The drives in a robot's outer arm need a white, flame-retardant housing against splash (IP54). Datum: elbow axis, on the seam; x points to the tail, z up.

- Seat: 3.4 mm wide, foam on it. Outline: nose radius 52 about x = -243, flanks widening to ±65 at x = -75, then parallel to x = 53, where the corners have a radius of 30.
- Motors reach z = 119 back from x = -179, and z = 128 back from x = -94.
- A shaft rises at x = -250. Its 41 mm collar sinks into a fixed 55 mm tube. The tube's seal ends at z = 139, with three M3 threads on a 50 mm circle, one of them toward the nose.
- A 120 x 70 panel, centred at x = -32, stays exposed with its face at z = 146, and must drain. It lies on a bracket at z = 143, which reaches 5 mm past it all round and carries a foam seal there, 1 mm thick when squeezed.
- M4 threads: upward at (-30, ±48), z = 143; in a bracket inside the tail at y = ±13, z = 19 and 119.
- It lifts off upward. Inside air reaches 70 °C.
- 1,200 a year.

At 1,200 a year one mould pays for itself, and it gives roof, turret and drainage in one piece. PC-ABS V0 is flame retardant and stands 70 °C. The wall is nominally 3 mm.

Everything is drawn upward, like the cover itself when it comes off. The sides have 1.2° of draft, and the mould reaches the window, screw wells and turret mouth from above. Only the four tail holes lie across that direction. They are drilled, which saves a slide.

The roof is 149 mm high at the rear. From x = -87 it curves down over the front motor to a slope of 33.5° toward the nose, since only the shaft's tube stands tall there. A turret, 62 mm across at its top, surrounds that tube. Its 43.5 mm mouth leaves 1.25 mm round the collar, and three sunk M3 screws tie it down.

The window is 122 x 72 mm, 1 mm clear of the panel all round. A 48 mm wide gutter, level with the panel's face, runs from it onto the slope, so water does not stand on the fittings.

The model, in build123d:

```python
"""Cover."""

import functools
import math
from build123d import *

def sin(degrees):
    return math.sin(math.radians(degrees))


def cos(degrees):
    return math.cos(math.radians(degrees))


def tan(degrees):
    return math.tan(math.radians(degrees))


def bolt_circle(d, count, start=0, centre=(0, 0)):
    return [(centre[0] + d / 2 * cos(start + 360 * k / count), centre[1] + d / 2 * sin(start + 360 * k / count)) for k in range(count)]


def both_sides(*points):
    return [(x, side * y) for x, y in points for side in (1, -1)]


OUTER_L = 250
CLEARANCE = {3: 3.4, 4: 4.5, 5: 5.5, 6: 6.6, 8: 9}
FOAM_FITTED = 1
NOSE_X, NOSE_R, WAIST_X, WAIST_R, HALF_W, TAIL_X, TAIL_CORNER = -243, 52, -75, 300, 65, 53, 30
FLANK = math.degrees(math.atan2(HALF_W, WAIST_X - NOSE_X) - math.asin(NOSE_R / math.hypot(HALF_W, WAIST_X - NOSE_X)))
COVER_H, COVER_WALL, COVER_DRAFT, COVER_EDGE = 149, 3, 1.2, 7
ROOF_X, ROOF_R, ROOF_SLOPE = -87, 230, 33.5
BEVEL, BEVEL_LEAN = [(-285, 19), (-166, 115), (-50, 151)], 25
TUCK_X, TUCK, TUCK_CORNER, STEP_Z, STEP_RISE, STEP_LEAN, HAUNCH_IN = -30, 4, 36, 29, 14, 45, 0.2  # the tail is drawn in above a slanted step
TURRET_D, TURRET_H, TURRET_DRAFT, TURRET_MOUTH, TURRET_ROOT, TURRET_BLEND = 62, 144, 1.8, 43.5, 52, 2
TURRET_WELL, TURRET_SINK, TURRET_HOLE = 57, 2, 3.8  # hides the heads of the cover's three front screws
TUBE_SCREWS = bolt_circle(50, 3, 60)
WINDOW_X, WINDOW, WINDOW_CORNER, WELL_D, WELL_DEPTH = -32, (122, 72), 8, 10, 3
GUTTER, GUTTER_DRAFT = (120, 48), 20  # level with the user panel, it runs out of the window onto the roof's slope
TAIL_SCREWS = [(y, z) for y in (-13, 13) for z in (19, 119)]
ROOF_SCREWS = both_sides((-30, 48))
SHAFT_AT = (-OUTER_L, 0)
USER_T = 3


def level(z):
    return Plane.XY.offset(z)


def holes(plane, points, d, depth):
    """Holes that go into the work against the plane's normal."""
    with BuildSketch(plane) as mouths:
        with Locations(*points):
            Circle(d / 2)
    extrude(mouths.sketch, amount=-depth, mode=Mode.SUBTRACT)


def rear_face(x, z, lean=0):
    """Looks to +x, with y across and z up; it leans forward by lean."""
    return Plane((x, 0, z), x_dir=(0, 1, 0), z_dir=(cos(lean), 0, sin(lean)))


def inset(sketch, by):
    return Face(sketch.face().outer_wire().offset_2d(-by)) if by else sketch.face()


def drafted(face, z, depth, draft, blend=0):
    """A body that narrows from z over depth (negative: downward), with its far edge rounded."""
    with BuildPart() as body:
        with BuildSketch(level(z)) as mouth:
            add(face)
        extrude(mouth.sketch, amount=depth, taper=draft)
        if blend:
            fillet(body.edges().group_by(Axis.Z)[-1 if depth > 0 else 0], blend)
    return body.part


def disc(d, at=(0, 0)):
    with BuildSketch() as plan:
        with Locations(at):
            Circle(d / 2)
    return plan.sketch


def rounded(size, corner, at=(0, 0)):
    with BuildSketch() as plan:
        with Locations(at):
            RectangleRounded(*size, corner)
    return plan.sketch


def shifted(points, by):
    return [(x + by[0], y + by[1]) for x, y in points]


def lid_outline(size, corner, at, play=0):
    return rounded((size[0] + 2 * play, size[1] + 2 * play), corner + play, at)


@functools.cache
def outer_plan(tucked=False):
    """The outline at the seam: a round nose, flanks that widen to the waist, and a square tail."""
    side = [(NOSE_X - NOSE_R * sin(FLANK), NOSE_R * cos(FLANK)), (WAIST_X, HALF_W)]
    side += [(TUCK_X, HALF_W), (TAIL_X, HALF_W - (TAIL_X - TUCK_X) * tan(TUCK))] if tucked else [(TAIL_X, HALF_W)]
    with BuildSketch() as plan:
        with BuildLine():
            Polyline(*[(x, -y) for x, y in side], *side[::-1])
            ThreePointArc(side[0], (NOSE_X - NOSE_R, 0), (side[0][0], -side[0][1]))
        make_face()
        fillet(plan.vertices().group_by(Axis.X)[-1], TUCK_CORNER if tucked else TAIL_CORNER)
        fillet([v for v in plan.vertices() if min(abs(v.X - WAIST_X), abs(v.X - TUCK_X)) < 1e-6], WAIST_R)
    return plan.sketch


def bevel(side, wall):
    """What the bevel takes off one side of the roof: it leans in from an arc on the flank."""
    def on_flank(x, z):
        return x, side * (HALF_W - (WAIST_X - x) * tan(FLANK) - z * tan(COVER_DRAFT) - wall), z - wall * tan(BEVEL_LEAN / 2)

    with BuildLine() as rim:
        ThreePointArc(*[on_flank(*point) for point in BEVEL])
        Polyline(on_flank(*BEVEL[-1]), on_flank(BEVEL[-1][0], 2 * COVER_H), on_flank(BEVEL[0][0], 2 * COVER_H), on_flank(*BEVEL[0]))
    way = Vector(0, -side * sin(BEVEL_LEAN), cos(BEVEL_LEAN))
    with BuildPart() as wedge:
        extrude(Face(rim.wire()).moved(Pos(-10 * way)), amount=70, dir=way)
    return wedge.part


def haunch(wall):
    """The full corners of the tail, below the slanted step."""
    step = Plane((TUCK_X, 0, STEP_Z - wall * tan(STEP_LEAN / 2)), x_dir=(cos(STEP_RISE), 0, sin(STEP_RISE)), z_dir=(-sin(STEP_RISE), 0, cos(STEP_RISE)))
    reach, start = TAIL_X - TUCK_X + 4 - wall, -35
    with BuildPart() as below:
        with BuildSketch(step) as ledge:
            add(rounded((reach - start, 2 * (HALF_W - wall) + 1), TAIL_CORNER - wall, ((reach + start) / 2, 0)))
        extrude(ledge.sketch, amount=12, taper=STEP_LEAN)
        extrude(ledge.sketch, amount=-COVER_H)
        add(drafted(inset(outer_plan(), wall + HAUNCH_IN), 0, COVER_H / 2, COVER_DRAFT), mode=Mode.INTERSECT)
    return below.part


def window_outline(grown=0):
    return lid_outline(WINDOW, WINDOW_CORNER, (WINDOW_X, 0), grown)


def gutter(depth, wall=0):
    return drafted(rounded((GUTTER[0], GUTTER[1] + 2 * wall), 5, (WINDOW_X - WINDOW[0] / 2, 0)), COVER_H, -depth, GUTTER_DRAFT, 1.5)


@functools.cache
def cover_body(wall):
    """The cover as a solid, or with a wall the room inside it."""
    r, top = ROOF_R - wall, COVER_H - wall
    brow = (ROOF_X - r * sin(ROOF_SLOPE), top - r * (1 - cos(ROOF_SLOPE)))
    with BuildPart() as body:
        add(drafted(inset(outer_plan(True), wall), 0, COVER_H + 5, COVER_DRAFT))
        with BuildSketch(Plane.XZ):
            with BuildLine():
                RadiusArc(brow, (ROOF_X, top), r)
                Polyline((ROOF_X, top), (2 * TAIL_X, top), (2 * TAIL_X, -5), (brow[0] - 100, -5), (brow[0] - 100, brow[1] - 100 * tan(ROOF_SLOPE)), brow)
            make_face()
        extrude(amount=2 * HALF_W, both=True, mode=Mode.INTERSECT)
        fillet([edge for edge in body.edges() if edge.bounding_box().min.Z > 20], COVER_EDGE - wall)
        for side in (1, -1):
            add(bevel(side, wall), mode=Mode.SUBTRACT)
        add(haunch(wall))
        rise = TURRET_H - TURRET_ROOT - (wall + TURRET_SINK if wall else 0)
        add(drafted(disc(TURRET_D - 2 * wall + 2 * rise * tan(TURRET_DRAFT), SHAFT_AT), TURRET_ROOT, rise, TURRET_DRAFT, 0.4 if wall else 2))
        fillet(body.edges(Select.NEW), TURRET_BLEND + wall)
        if wall:  # two seats bear on the bracket, and a collar round the window on its seal
            drop = WELL_DEPTH + wall
            add(drafted(window_outline(wall), COVER_H, FOAM_FITTED - drop, 1), mode=Mode.SUBTRACT)
            add(gutter(drop - FOAM_FITTED, wall), mode=Mode.SUBTRACT)
            for at in ROOF_SCREWS:
                add(drafted(disc(WELL_D + 2 * wall, at), COVER_H, -drop, 1), mode=Mode.SUBTRACT)
    return body.part


def cover_openings():
    """What the cavity of the mould reaches through: window, gutter, screw wells, and the turret's well, mouth and holes."""
    drop, floor = WELL_DEPTH + COVER_WALL, TURRET_H - TURRET_SINK
    openings = [drafted(window_outline(), COVER_H, FOAM_FITTED - drop, 1), gutter(drop - USER_T), drafted(disc(TURRET_WELL, SHAFT_AT), TURRET_H, -TURRET_SINK, 1),
        drafted(disc(TURRET_MOUTH, SHAFT_AT), floor, -COVER_WALL, 1), *[drafted(disc(TURRET_HOLE, at), floor, -COVER_WALL, 1) for at in shifted(TUBE_SCREWS, SHAFT_AT)]]
    for at in ROOF_SCREWS:
        openings += [drafted(disc(WELL_D, at), COVER_H, -WELL_DEPTH, 1), drafted(disc(CLEARANCE[4] + 0.2, at), COVER_H, -drop, 1)]
    return openings


@functools.cache
def cover_moulding():
    with BuildPart() as cover:
        add(cover_body(0))
        add(cover_body(COVER_WALL), mode=Mode.SUBTRACT)
        for opening in cover_openings():
            add(opening, mode=Mode.SUBTRACT)
    return cover.part


COVER_TAIL = rear_face(TAIL_X, 0, COVER_DRAFT)

with BuildPart() as cover:
    add(cover_moulding())
    holes(COVER_TAIL, TAIL_SCREWS, CLEARANCE[4], COVER_WALL + 1)

result = cover.part
```
